The body of a spraying drone has two level plates, each 3 mm thick and 56 mm apart, under a thin plastic canopy. We need an upright that joins the plates and gives the canopy's skirt a place to be screwed to. Measure from the top of the lower plate and from the axis of the plate screws: an M3 x 8 screw enters each end on that axis. The skirt's inner face passes 13.5 mm outward at a height of 9 mm and leans inward by 3.5 degrees toward the top. There another M3 x 8 screw comes in square to the skirt, through 1.4 mm of plastic and a 1 mm rubber washer. Loads are only wind and vibration on the canopy, but the place gets damp with spray. Each craft has six, so 1,800 are needed a year.

All the shape this post needs lies in one side view, so I cut it by laser from 8 mm 6061 plate and add only three threads, in a jig. The column is 8 mm square and 56 mm tall. Near its foot a nose reaches out to the canopy, and its face is cut at the skirt's 3.5 degrees, so that the thin plastic is clamped flat. The nose is confined to the lowest 17 mm, where the screw is; above that the plain column is enough.

The end threads are 7 mm deep for the 5 mm of screw that passes the plate. The nose's thread is 7.5 mm deep for 5.6 mm of screw. Its drilled core stops about 3 mm short of the lower end's hole, so the two don't meet. Tumbling takes off the laser's burr, and anodising protects against the spray.

The model, in build123d:

```python
"""Frame post."""

import math
from typing import NamedTuple
from build123d import *

ARM_Z = 455
PLATE_GAP = 56
FLOOR_Z = ARM_Z - PLATE_GAP / 2
SKIRT_DRAFT = 3.5
SKIRT_SCREW_Z = 436
POST_W, POST_NOSE, POST_FOOT = 8, 13.5, 17
X = Vector(1, 0, 0)
Z = Vector(0, 0, 1)
PITCH = {3: 0.5, 4: 0.7, 5: 0.8, 6: 1}


class Drilling(NamedTuple):
    """A hole: kind is plain, reamed, tapped, spot (a flat spot face) or dimple; depth is that of its full diameter or thread."""
    at: tuple
    way: Vector
    d: float
    depth: float
    kind: str = "plain"
    through: bool = True

    @property
    def core_depth(self):
        return self.depth + (0 if self.through or self.kind != "tapped" else 3 * PITCH[self.d])

    def solid(self):
        if self.kind == "dimple":
            return Solid.make_cone(self.d / 2, 0, self.d / 2, Plane(self.at, z_dir=self.way))
        hole = Solid.make_cylinder(self.d / 2, self.depth, Plane(self.at, z_dir=self.way))
        if self.core_depth > self.depth:
            return hole.fuse(Solid.make_cylinder((self.d - PITCH[self.d]) / 2, self.core_depth, Plane(self.at, z_dir=self.way)))
        return hole


def holes(drillings):
    return [h.solid() for h in drillings]


def belt(*wheels):
    """The face inside a taut band round circles (x, y, r), anticlockwise; r below 0 is a hollow, 0 a corner."""
    runs, edges = [], []
    for (x0, y0, r0), (x1, y1, r1) in zip(wheels, wheels[1:] + wheels[:1]):
        a = math.atan2(y1 - y0, x1 - x0) - math.acos((r0 - r1) / math.hypot(x1 - x0, y1 - y0))
        out = Vector(math.cos(a), math.sin(a))
        runs.append((Vector(x0, y0) + out * r0, Vector(x1, y1) + out * r1))
    for (p, q), (after, _) in zip(runs, runs[1:] + runs[:1]):
        edges.append(Edge.make_line(p, q))
        if (after - q).length > 1e-6:
            edges.append(Edge.make_tangent_arc(q, (q - p).normalized(), after))
    return Face(Wire(edges))


def rounded(*corners):
    """A polygon of corners (x, y, radius), anticlockwise."""
    wheels = []
    for before, (x, y, r), after in zip(corners[-1:] + corners[:-1], corners, corners[1:] + corners[:1]):
        a, b = (Vector(*before[:2]) - Vector(x, y)).normalized(), (Vector(*after[:2]) - Vector(x, y)).normalized()
        centre = Vector(x, y) + (a + b) * (r / abs(a.cross(b).Z))
        wheels.append((centre.X, centre.Y, math.copysign(r, b.cross(a).Z)))
    return belt(*wheels)


LEAN = math.tan(math.radians(SKIRT_DRAFT))
SKIRT_OUT = X.rotate(Axis.Y, -SKIRT_DRAFT)
POST_SCREW_AT = Vector(POST_NOSE, 0, SKIRT_SCREW_Z - FLOOR_Z)
POST_HOLES = [Drilling((0, 0, 0), Z, 3, 7, "tapped", False), Drilling((0, 0, PLATE_GAP), -Z, 3, 7, "tapped", False), Drilling(tuple(POST_SCREW_AT), -SKIRT_OUT, 3, 7.5, "tapped", False)]

nose = lambda z: POST_NOSE - (z - POST_SCREW_AT.Z) * LEAN
h = POST_W / 2
with BuildPart() as part:
    with BuildSketch(Plane.XZ):
        add(rounded((-h, 0, 0), (nose(0), 0, 1), (nose(POST_FOOT), POST_FOOT, 3), (h, POST_FOOT, 4), (h, PLATE_GAP, 0), (-h, PLATE_GAP, 0)))
    extrude(amount=h, both=True)
    add(holes(POST_HOLES), mode=Mode.SUBTRACT)

result = part.part
```
